A spray nozzle hangs from its motor pod on a tube, and this piece joins the two. Its top face is z = 0, z up.

Above, the pod has a 26 mm boss with an M20 x 1.5 stud, 11 mm long and bored 12 mm. Below, the tube is 16 mm outside and 10 mm inside. Its upper end comes to z = -19, and it has a dimple 3.1 mm wide and 1 mm deep, 18 mm under that end, facing away from the aircraft's middle. Two wires with a 4 x 7 mm plug pass down through everything.

Someone will steady the aircraft by its nozzle, with 50 N sideways at z = -222. The tube must not come off, even if a bond ages in the chemicals. Quantity: 300 a year.

A round piece with a thread at one end and a bore at the other is lathe work. I use 6061 and anodise it.

The tube's seat is 28 mm deep, so the piece ends at z = -47. There the push makes 50 N x 175 mm = 8.8 N m, and the deep seat spreads it along the tube. The bore is 16.1 mm, which leaves a thin film for epoxy. An M3 set screw, 10 mm above the lower end, enters the tube's dimple and holds it if the bond lets go.

At 28 mm outside, the wall round that screw is about 6 mm, enough for a good thread. The lower end tapers to 20 mm, which leaves a 2 mm step round the tube.

The M20 thread is 13 mm deep for the 11 mm stud, so the boss seats on the top face. A 12 mm way between thread and seat passes the plug and leaves a ledge for the tube's end. A shallow groove runs round the outside.

The part in build123d (millimetres):

```python
"""Stem socket."""

from build123d import *

UP, DOWN = (Align.CENTER, Align.CENTER, Align.MIN), (Align.CENTER, Align.CENTER, Align.MAX)
LEAD_IN = 0.4
STEM_D = 16
NOZZLE_THREAD = 20
NOZZLE_PITCH = 1.5
NOZZLE_THREAD_L = 11
NOZZLE_WAY = 12
STEM_SOCKET_D = 28
STEM_SOCKET_L = 47
STEM_SEAT = 28
FERRULE_D = 22
SET_SCREW_EDGE = 10


def half_section(points):
    """A turned piece's outline as (radius, height) points."""
    with BuildSketch(Plane.XZ) as section:
        with BuildLine():
            Polyline(*points, close=True)
        make_face()
    return section.sketch


STEM_BORE = STEM_D + 0.1
SOCKET_THREAD_L = NOZZLE_THREAD_L + 2
STEM_SOCKET_OUTSIDE = [(FERRULE_D / 2 - 1, -STEM_SOCKET_L), (STEM_SOCKET_D / 2, 5 - STEM_SOCKET_L), (STEM_SOCKET_D / 2, -LEAD_IN), (STEM_SOCKET_D / 2 - LEAD_IN, 0)]
STEM_SOCKET_GROOVE = (25, 3, 15)  # diameter, width and height over the lower end

with BuildPart() as socket:
    revolve(half_section([(NOZZLE_WAY / 2, -STEM_SOCKET_L), *STEM_SOCKET_OUTSIDE, (NOZZLE_WAY / 2, 0)]), Axis.Z)
    Cylinder(NOZZLE_THREAD / 2, SOCKET_THREAD_L, align=DOWN, mode=Mode.SUBTRACT)
    Cylinder((NOZZLE_THREAD - NOZZLE_PITCH) / 2, SOCKET_THREAD_L + 3, align=DOWN, mode=Mode.SUBTRACT)
    with Locations((0, 0, -STEM_SOCKET_L)):
        Cylinder(STEM_BORE / 2, STEM_SEAT, align=UP, mode=Mode.SUBTRACT)
    with BuildSketch(Plane.XY.offset(STEM_SOCKET_GROOVE[2] - STEM_SOCKET_L)):
        Circle(STEM_SOCKET_D)
        Circle(STEM_SOCKET_GROOVE[0] / 2, mode=Mode.SUBTRACT)
    extrude(amount=STEM_SOCKET_GROOVE[1], mode=Mode.SUBTRACT)
    with Locations(Plane.YZ.shift_origin((0, 0, SET_SCREW_EDGE - STEM_SOCKET_L))):
        Cylinder(3 / 2, STEM_SOCKET_D, align=UP, mode=Mode.SUBTRACT)

result = socket.part
```
